This screw sets how firmly a pedal's jaw holds the shoe. Positions run inward from the outer face of the jaw's end wall.

- End wall: steel, 2 mm thick, with a 4.6 mm hole and a slot across it, 7.6 x 2.5 mm. The slot is there to give a click each half turn.
- Nut plate: 4 mm thick, tapped M4 x 0.5, kept from turning. Its near face must travel between 5.3 and 7.3 mm, and the screw must stop it at both ends.
- Two spring legs pass beside the screw between wall and plate, 4.8 mm apart. They push the plate inward, and so pull the screw's head onto the wall, with up to 300 N.
- The rider turns it with a 3 mm hexagon key, outdoors and often muddy, and must not be able to unscrew it fully.
- The plate is fitted before the screw is made captive.
- 80,000 a year.

The head needs a hard face for key and clicks, and the tip must stay soft enough to upset. Cold-heading steel C10C, case-hardened only at the head, does both. It is headed in two blows, and thread and undercut are rolled.

A 4.4 mm collar runs 5.3 mm in from the wall, between the spring legs. The plate lands on its end at the heaviest setting. At the lightest the plate's far face reaches 11.3 mm, where the tip is staked out to 5.2 mm after fitting. Between the stops lie 2 mm, or four turns of 0.5 mm pitch.

The head is 7.8 mm across, with a sloping top and a 1.6 mm deep socket. Under it two ramped nibs, 0.2 mm high, drop into the wall's slot every half turn, which makes nine settings. The thinnest section, the 3.3 mm undercut, carries only 300 N / 8.6 mm² = 35 MPa.

The part in CadQuery (millimetres):

```python
"""Tension screw. Its tip is staked once the binding is together; until then the thread runs on.

z = 0 is the outer face of the jaw's end wall, under the head; z points outward, so places inward of it are negative.
"""

import math

import cadquery as cq

KEY_AF, KEY_DEPTH = 3.05, 1.6  # takes a 3 mm hexagon key
WALL_ALONG = -10.4  # this and PLATE_ALONG count along the screw from the jaw's pivot, which lies inward of both
TENSION_THREAD = 4
COLLAR_D = 4.4
UNDERCUT_D = 3.3
UNDERCUT_L = 0.9
TENSION_HEAD = [(7.8, 0), (7.8, 1.2), (4.4, 3.1)]
NIB_RING = [(5.1, 0), (6, -0.2), (6.6, -0.2), (6.8, 0)]  # two ramped nibs under the head, the tips of this ring, click into a slot of the wall each half turn
NIB_PLAN = [(0, 3.6), (-2.4, 0.8), (-2.4, -0.8), (0, -3.6), (2.4, -0.8), (2.4, 0.8)]
PLATE_ALONG = -3.6
PLATE_T = 4
LOOSEN = 0.5
TIGHTEN = 1.5
COLLAR_L = PLATE_ALONG - WALL_ALONG - TIGHTEN  # the plate lands on the screw's collar at the heaviest setting
STAKE_D, STAKE_H, TENSION_L = 5.2, 0.6, COLLAR_L + TIGHTEN + PLATE_T + LOOSEN  # and on its staked tip at the lightest


def half_section(*corners):
    """Of a solid round piece, from its corners as (diameter, z)."""
    points = [(0, corners[0][1]), *[(d / 2, z) for d, z in corners], (0, corners[-1][1])]
    return cq.Workplane("XZ").polyline(points).close()


staked = True

tip = ([(STAKE_D, -TENSION_L - STAKE_H), (STAKE_D, -TENSION_L), (TENSION_THREAD, -TENSION_L)] if staked
       else [(TENSION_THREAD, -TENSION_L - STAKE_H * (STAKE_D / TENSION_THREAD) ** 2)])
screw = half_section(
    *tip, (TENSION_THREAD, -COLLAR_L - UNDERCUT_L), (UNDERCUT_D, -COLLAR_L - UNDERCUT_L), (UNDERCUT_D, -COLLAR_L),
    (COLLAR_D, -COLLAR_L), (COLLAR_D, 0), *NIB_RING, *TENSION_HEAD
).revolve(360, (0, 0, 0), (0, 1, 0))

around_nibs = cq.Workplane("XY").circle(5).polyline(NIB_PLAN).close().extrude(-1)
key = (
    cq.Workplane("XY", origin=(0, 0, TENSION_HEAD[-1][1]))
    .polygon(6, KEY_AF / math.cos(math.radians(30)))
    .extrude(-KEY_DEPTH)
)

result = screw.cut(around_nibs).cut(key)
```
